This block joins a running robot's shin to its foot, so that the foot can pitch 30° up and 45° down and roll 25° each way about two axes that cross at its centre. From that centre, the shin's fork has its inner faces 16.5 mm to each side and takes a hardened pin 12 mm in diameter and 55 mm long, kept endways by caps on the fork, while the foot's two uprights have their inner faces 20.2 mm ahead and behind and turn on hardened pins 12 mm in diameter and 24 mm long, whose tips must reach 31 mm from the centre, where the uprights' needle bearings, 10 mm wide, end. A bronze washer 1.5 mm thick runs at each of the four faces with 0.1 mm of play, a stumble loads the joint with up to 4.7 kN (a buffer on the shin presses the foot down with 6.5 kN, and the ground presses it up with 1.8 kN), the road is dusty, and 100 are needed a year.

Subtracting washer and play from each gap gives a block 37.2 mm long and 29.8 mm wide. It is 20 mm high, which leaves 4 mm of wall above and below each 12 mm bore.

The fore and aft pins are pressed into 11.97 mm bores that end 7 mm from the centre. Each 24 mm pin stands on that floor and so reaches 31 mm without a gauge. Air and oil shut in ahead of a pin could hold it off the floor, so a 2 mm hole lets them out through the middle of each floor, which is 1 mm thick there, into the cross pin's bore. The cross pin slides through a 12.02 mm bore, because the caps already hold it; it can be drawn out to take the foot off.

With 2.35 kN on each pressed pin, 7.4 mm outside the face, the peak pressure in the 11.6 mm deep bore is about 130 MPa, repeated with every stumble. Quenched and tempered 42CrMo4 keeps the press fit tight under that.

The block is milled from bar. Its four upright corners, which hold no bore, are cut off at a slant.

CAD program (FreeCAD, mm):

```python
"""Ankle cross."""

import FreeCAD as App
import Part
from FreeCAD import Vector

PUSH = 0.02
FIRM = 0.03
LEAD_IN = 0.4

ANKLE_FORK_IN = 16.5
NEEDLE_BORE = 12
CROSS_HALF = 20
JOURNAL_FOOT = 7
VENT = 2  # lets air and oil out from under the pressed pins
THRUST_WASHER_WIDTH, END_FLOAT = 1.5, 0.1  # on each of the four journals
X, Y, Z = Vector(1, 0, 0), Vector(0, 1, 0), Vector(0, 0, 1)


def seat(point, out, d, depth):
    """A fitted bore with its lead-in."""
    lead_in = Part.makeCone(d / 2 + LEAD_IN, d / 2, LEAD_IN, point, out * -1)
    bore = Part.makeCylinder(d / 2, depth - LEAD_IN, point - out * LEAD_IN, out * -1)
    return lead_in.fuse(bore)


CROSS_SIZE = [room - THRUST_WASHER_WIDTH - END_FLOAT for room in (CROSS_HALF + 0.2, ANKLE_FORK_IN)]

long, wide = CROSS_SIZE
corners = [(11, -wide), (long, -10), (long, 10), (11, wide),
           (-11, wide), (-long, 10), (-long, -10), (-11, -wide)]
points = [Vector(x, y, -10) for x, y in corners]
cross = Part.Face(Part.makePolygon(points + points[:1])).extrude(Z * 20)

cross = cross.cut(seat(Y * wide, Y, NEEDLE_BORE + PUSH, 2 * wide))
for way in (1, -1):
    cross = cross.cut(seat(X * (way * long), X * way, NEEDLE_BORE - FIRM, long - JOURNAL_FOOT))
# through both floors into the cross pin's bore
cross = cross.cut(Part.makeCylinder(VENT / 2, 2 * long, X * -long, X))

result = cross.removeSplitter()
Part.show(result)
```
